A robot's conduit is held beside its wrist by a tube that stands out radially from the tool's adapter. I need the half of a split clamp ring that carries this tube, one per gripper, 40 a year.

Datum is the adapter's axis. The adapter is a 160 mm aluminium cylinder with 55 mm of height. The other half of the ring has plain holes for two M8 × 25 screws, 108 mm to each side of the axis, and these reach 11.5 mm past the split plane. The tube's inner end lies 92 mm out. It is turned to 24.95 mm for 26 mm, with a 6.2 mm cross hole 13 mm from the end for a 6 mm spring pin, and is bonded in as well.

A regulator stands 102 mm from the axis, 35 degrees round from the tube. The conduit tugs with 100 N, up to 285 mm out and 120 mm off the tube's axis. The fitter turns the ring to suit each robot.

The ring must turn for setting and then hold 100 N × 285 mm = 29 N m by friction alone.

Its bore is 160.1 mm and its face stops 1.5 mm short of the split plane, so the screws close it on the adapter and not on the other half. Two M8 screws at 15 N m pull 19 kN together, and at an 80 mm radius and a friction of 0.15 that holds about 450 N m. The ears are 14 mm thick and threaded through, and the screws engage 10 mm.

The outside diameter is 196 mm, which passes the regulator with 4 mm to spare. Only the two ears and, at the tube, a nose 38 mm wide reach out to 118 mm. The nose's 25 mm bore takes the tube's full 26 mm seat and leaves 12 mm of metal behind it. The conduit's offset twists the tube with 12 N m, which the bond and the pin's 6 mm cross hole take.

The ring is 32 mm high, milled from 6061 plate.

The model, in FreeCAD:

```python
"""Front ring."""

import math
import FreeCAD as App
import Part
from FreeCAD import Vector

LEAD = 0.5  # lead-in chamfer
PLAY = 0.1  # on the diameter of a pilot or a clamp's bore
FLANGE_D = 160
RING_D, RING_H, RING_GAP, EAR_AT, EAR_END, EAR_T = 196, 32, 1.5, 108, 118, 14
NOSE_W, NOSE_END, NOSE_FLOOR, RING_BLEND = 38, 118, 92, 9
TUBE_FIT = 25
TUBE_PIN, TUBE_PIN_AT = 6, 105
X = Vector(1, 0, 0)
BOTH = (-1, 1)


def hole(origin, way, d, depth, mouth=LEAD):
    """A hole to cut from origin along way, with a lead-in."""
    bore = Part.makeCylinder(d / 2, depth, origin, way)
    return bore.fuse(Part.makeCone(d / 2 + mouth, d / 2, mouth, origin, way))


def arc_about(centre, radius, start, end):
    """The short arc from start to end about centre."""
    middle = centre + (start + end - centre * 2).normalize() * radius
    return Part.Arc(start, middle, end).toShape()


def ring_outline():
    """Half of the ring that grips the adapter, on the +X side of its split."""
    ring_r = RING_D / 2
    bore_r = (FLANGE_D + PLAY) / 2
    blend_r = ring_r + RING_BLEND  # where the centres of the blends lie
    ear_x = RING_GAP + EAR_T
    bore_y = math.sqrt(bore_r**2 - RING_GAP**2)

    flanks = []  # each from the bore, round the ear, to the end of the nose
    for side in BOTH:
        x = ear_x + RING_BLEND
        ear_blend = Vector(x, side * math.sqrt(blend_r**2 - x**2), 0)
        y = NOSE_W / 2 + RING_BLEND
        nose_blend = Vector(math.sqrt(blend_r**2 - y**2), side * y, 0)

        ear_start = Vector(RING_GAP, side * bore_y, 0)
        ear_tip = Vector(RING_GAP, side * EAR_END, 0)
        ear_back = Vector(ear_x, side * EAR_END, 0)
        ear_foot = Vector(ear_x, ear_blend.y, 0)
        ring_start = ear_blend * (ring_r / blend_r)
        ring_end = nose_blend * (ring_r / blend_r)
        nose_foot = Vector(nose_blend.x, side * NOSE_W / 2, 0)

        flanks.append([
            Part.makeLine(ear_start, ear_tip),
            Part.makeLine(ear_tip, ear_back),
            Part.makeLine(ear_back, ear_foot),
            arc_about(ear_blend, RING_BLEND, ear_foot, ring_start),
            arc_about(Vector(0, 0, 0), ring_r, ring_start, ring_end),
            arc_about(nose_blend, RING_BLEND, ring_end, nose_foot),
            Part.makeLine(nose_foot, Vector(NOSE_END, side * NOSE_W / 2, 0)),
        ])

    low, high = flanks
    nose = Part.makeLine(Vector(NOSE_END, -NOSE_W / 2, 0), Vector(NOSE_END, NOSE_W / 2, 0))
    bore = Part.Arc(Vector(RING_GAP, bore_y, 0), Vector(bore_r, 0, 0), Vector(RING_GAP, -bore_y, 0)).toShape()
    return Part.Face(Part.Wire(low + [nose] + high[::-1] + [bore]))


outline = ring_outline()
outline.translate(Vector(0, 0, -RING_H / 2))
ring = outline.extrude(Vector(0, 0, RING_H))

ring = ring.cut(hole(Vector(NOSE_END, 0, 0), -X, TUBE_FIT, NOSE_END - NOSE_FLOOR))
for side in BOTH:
    ring = ring.cut(hole(Vector(RING_GAP, side * EAR_AT, 0), X, 8, 2 * EAR_T, mouth=0.3))
ring = ring.cut(hole(Vector(TUBE_PIN_AT, 0, RING_H / 2), Vector(0, 0, -1), TUBE_PIN, RING_H))

result = ring.removeSplitter()
Part.show(result)
```
